The hub joins an acetal worm wheel to the spindle of a bed actuator and serves as one drum of a wrap-spring brake. It sits in a clamped stack and passes 2,500 N of thrust and 4.3 N m of torque at worst.

Take the front face of the rear bearing's inner ring as zero.
- Inner ring: 12 mm bore, 18.4 mm outside.
- Brake cup: 36 mm across, turning separately, mouth at 0.2.
- Brake spring: it needs a 36 mm drum up to 9.2.
- Wheel: from 9.5 to 20.5, pressed on; its 24 mm bore has eight inward ribs, 2.5 mm in radius and 2 mm high, the first 22.5 degrees from the key.
- Steel washer: at 20.7, closing the stack.
- Spindle: 12 mm, with a 4 x 4 x 12 key standing 1.5 mm proud.

It runs in grease. Quantity: 20,000 a year.

Flutes, keyway and hollow drum would take several cuts in bar steel. All of them lie along one axis, so at 20,000 a year the hub is pressed and sintered to shape.

It is 20.7 mm long, 0.2 mm more than the wheel's far face, so the stack clamps steel and never the plastic. A 17.5 mm nose, 0.5 mm high, touches only the bearing's inner ring and keeps the drum 0.3 mm off the brake cup.

The drum is 36 mm across with a 2.2 mm wall and a 2.5 mm web; the metal between drum and boss is left out. In front of it, eight flutes match the wheel's ribs, 0.09 mm oversize on diameter for the press fit, with a 0.5 mm lead-in. The key lies midway between two flutes, which leaves 2.2 mm of metal beside its corners.

The key's straight 8 mm carry 4,300 / 6 = 717 N on 1.5 mm of height: 60 MPa.

The part in FreeCAD (millimetres):

```python
"""Wheel hub."""

import math

import FreeCAD as App
import Part
from FreeCAD import Vector

WORM_X = 64
SPINDLE_BEARING = (12, 32, 10)
END_PLAY = 0.2
REAR_BEARING_X = 39
WHEEL_W = 11
HUB_D, HUB_BOSS_D, HUB_NOSE_D, HUB_NOSE, HUB_WEB, FLUTES, FLUTE_R, FLUTE_DEPTH = 24, 19.4, 17.5, 0.5, 2.5, 8, 2.5, 2
HUB_PRESS = 0.09
HUB_LEAD_IN = 0.5
HUB_X, WHEEL_X = REAR_BEARING_X + SPINDLE_BEARING[2], WORM_X - WHEEL_W / 2
WASHER_X = WHEEL_X + WHEEL_W + END_PLAY  # the stack clamps steel only
KEY_W = 4
KEYWAY_DEPTH = 2.5
BRAKE_D = 36
BRAKE_WALL = 2.2


def half_section(*points):
    """A face to revolve, from corners (r, z)."""
    corners = [Vector(r, 0, z) for r, z in points]
    return Part.Face(Part.makePolygon(corners + corners[:1]))


def revolve(face):
    return face.revolve(Vector(0, 0, 0), Vector(0, 0, 1), 360)


def polar(r, angle):
    return Vector(r * math.cos(angle), r * math.sin(angle), 0)


def fluted(press=0.0):
    """The wheel's bore, or with press the hub's outline, whose flutes drive it."""
    outer = (HUB_D + press) / 2
    flute = FLUTE_R - press / 2
    corner = 1 + press / 2
    pitch_r = HUB_D / 2 + FLUTE_R - FLUTE_DEPTH
    # Angle from a flute's centre to the centres of its corner fillets
    a = math.acos(((outer - corner) ** 2 + pitch_r ** 2 - (flute + corner) ** 2) / (2 * (outer - corner) * pitch_r))
    half = math.pi / FLUTES

    def rounded_corner(axis, angle):
        """The fillet's ends on the outer circle and on the flute, and its middle."""
        centre = polar(outer - corner, angle)
        on_outer = polar(outer, angle)
        on_flute = axis + (centre - axis) * (flute / (flute + corner))
        way = on_outer + on_flute - centre * 2
        return on_outer, centre + way * (corner / way.Length), on_flute

    edges = []
    for i in range(FLUTES):
        t = half * (2 * i + 1)
        axis = polar(pitch_r, t)
        start, start_mid, flute_start = rounded_corner(axis, t - a)
        end, end_mid, flute_end = rounded_corner(axis, t + a)
        edges += [
            Part.Arc(start, start_mid, flute_start).toShape(),
            Part.Arc(flute_start, polar(pitch_r - flute, t), flute_end).toShape(),
            Part.Arc(flute_end, end_mid, end).toShape(),
            Part.Arc(end, polar(outer, t + half), polar(outer, t + 2 * half - a)).toShape(),
        ]
    return Part.Face(Part.Wire(edges))


def hub_bore(depth):
    bore = Part.makeCylinder(SPINDLE_BEARING[0] / 2 + 0.04, depth)
    width = KEY_W + 0.06
    keyway = Part.makeBox(SPINDLE_BEARING[0] / 2 + KEY_W - KEYWAY_DEPTH + 0.3, width, depth, Vector(0, -width / 2, 0))
    return bore.fuse(keyway)


drum, length, boss, rim = WHEEL_X - HUB_X, WASHER_X - HUB_X, HUB_BOSS_D / 2, BRAKE_D / 2

hub = fluted(HUB_PRESS).translated(Vector(0, 0, drum)).extrude(Vector(0, 0, length - drum))
hub = hub.cut(revolve(half_section((HUB_D / 2 - HUB_LEAD_IN, length), (rim, length), (rim, length - 0.6 * (rim - HUB_D / 2 + HUB_LEAD_IN)))))
# The brake's drum, hollow, with a nose that bears on the bearing's inner ring
hub = hub.fuse(revolve(half_section(
    (0, 0), (HUB_NOSE_D / 2 - 0.1, 0), (HUB_NOSE_D / 2, HUB_NOSE), (boss, HUB_NOSE), (boss, drum - HUB_WEB),
    (rim - BRAKE_WALL, drum - HUB_WEB), (rim - BRAKE_WALL, HUB_NOSE),
    (rim - 0.5, HUB_NOSE), (rim - 0.15, HUB_NOSE + 0.3), (rim, HUB_NOSE + 0.3), (rim, drum), (0, drum),
))).removeSplitter()
hub = hub.cut(hub_bore(length)).removeSplitter()

result = hub
Part.show(result)
```
